- Holds a BA15s bulb in a vehicle lamp and takes its return current, 1.5 A. The bulb goes in and out by hand, with 25 N at most.
- Heights are from the brass strap on which it stands and to which it is soldered.
- Bulb: cap 15.2 mm; two opposed 2 mm pins, 17 mm over their tips, centred at 14.7 when seated. The glass starts at 27.2.
- A 6 mm tubular rivet passes through the floor and curls on it, 8.4 mm across. Its grip leaves 0.4 to 0.7 mm for the floor.
- A spring, 11 mm outside, stands on the floor: 10.3 N with the bulb seated, 2.8 N/mm, solid 2 mm lower.
- A 15 mm insulating washer slides inside; without a bulb its top rises to 11.7.
- Surrounding pocket: 29 mm across.
- Damp, salty air and vibration.
- 60,000 a year.

Soldering, conduction and deep drawing all point to brass, 0.5 mm thick to suit the rivet. The bore is 15.5 mm, 0.3 mm over the cap, and the height 21 mm. The blank is about 40 mm for a 16 mm cup, a ratio of 2.5, so it is drawn in three stages with an anneal. The slots are pierced after drawing, which would distort them.

The inside corner radius of 1.5 mm leaves a 12.5 mm flat for the 11 mm spring.

Two J slots take the pins. Their lower edge is at 12.2, above the washer's highest place, so the washer cannot catch in them. The bulb sinks 1.5 mm, which leaves the spring 0.5 mm short of solid and needs 14.5 N. It turns 36 degrees and rises behind hooks 0.9 mm deep. Vibration would have to push it down against 10.3 N before it could turn back.

The part in OpenSCAD (millimetres):

```openscad
// Socket shell.

$fn = 96;
eps = 0.01;

CUP_DEPTH = 39;
STRAP_T = 0.5;
SOCKET_BORE = 15.5;
SOCKET_T = 0.5;
SOCKET_H = 21;
SOCKET_R = 1.5;
TWIST = 36;
PUSH = 1.5;
HOOK_DEPTH = 0.9;
HOOK_W = 1.6;
SLOT_R = 0.5;
RIVET_HOLE = 6.2;
SPRING_FITTED = 6.5;
WASHER_T = 1;
CONTACT_SINK = 0.8;
CONTACT_H = 1;
PIN_D = 2;
PIN_Z = 6.5;
LEDGE_Z = 50;
SOCKET_Z = LEDGE_Z - CUP_DEPTH + STRAP_T;
SPRING_Z = SOCKET_Z + SOCKET_T;
WASHER_Z = SPRING_Z + SPRING_FITTED;
CONTACT_Z = WASHER_Z + WASHER_T - CONTACT_SINK;
BULB_Z = CONTACT_Z + CONTACT_H;

// [y, z, corner radius] of the J slot on the socket's +x side: entry, run, seat and hook.
function bayonet_slot() =
    let (
        side = (SOCKET_BORE / 2 + SOCKET_T) * sin(TWIST / 2) + PIN_D / 2 / cos(TWIST / 2),
        seat = BULB_Z + PIN_Z + PIN_D / 2 - SOCKET_Z,
        low = seat - PIN_D - PUSH,
        hook = seat - HOOK_DEPTH,
        mouth = SOCKET_H + 1
    )
    [[side, mouth, 0], [side, low, SLOT_R], [-side, low, SLOT_R], [-side, seat, SLOT_R], [-HOOK_W / 2, seat, 0.3],
     [-HOOK_W / 2, hook, SLOT_R], [HOOK_W / 2, hook, SLOT_R], [HOOK_W / 2, mouth, 0]];

function xy(p) = [p[0], p[1]];
function unit(v) = v / norm(v);

// Outline of a right-angled polygon whose corners are [x, y, radius].
function rounded(corners) =
    let (n = len(corners), steps = $fn / 4)
    [for (i = [0 : n - 1])
        let (
            p = xy(corners[i]),
            r = corners[i][2],
            u = unit(xy(corners[(i + n - 1) % n]) - p),
            v = unit(xy(corners[(i + 1) % n]) - p)
        )
        for (k = [0 : r > 0 ? steps : 0])
            let (a = 90 * k / steps)
            r > 0 ? p + r * (u * (1 - sin(a)) + v * (1 - cos(a))) : p];

// Half section of a round cup body with a filleted bottom edge.
module half_section(radius, height, fillet) {
    hull() {
        translate([radius - fillet, fillet]) circle(r = fillet);
        square([radius - fillet, height]);
        translate([0, fillet]) square([radius, height - fillet]);
    }
}

module shell() {
    rotate_extrude()
        difference() {
            half_section(SOCKET_BORE / 2 + SOCKET_T, SOCKET_H, SOCKET_R + SOCKET_T);
            translate([0, SOCKET_T]) half_section(SOCKET_BORE / 2, SOCKET_H, SOCKET_R);
            translate([-eps, -eps]) square([RIVET_HOLE / 2 + eps, SOCKET_H + 2 * eps]);
        }
}

module slot() {
    rotate([90, 0, 90])
        linear_extrude(height = SOCKET_BORE)
            polygon(rounded(bayonet_slot()));
}

module socket() {
    difference() {
        shell();
        for (angle = [0, 180])
            rotate([0, 0, angle]) slot();
    }
}

socket();
```
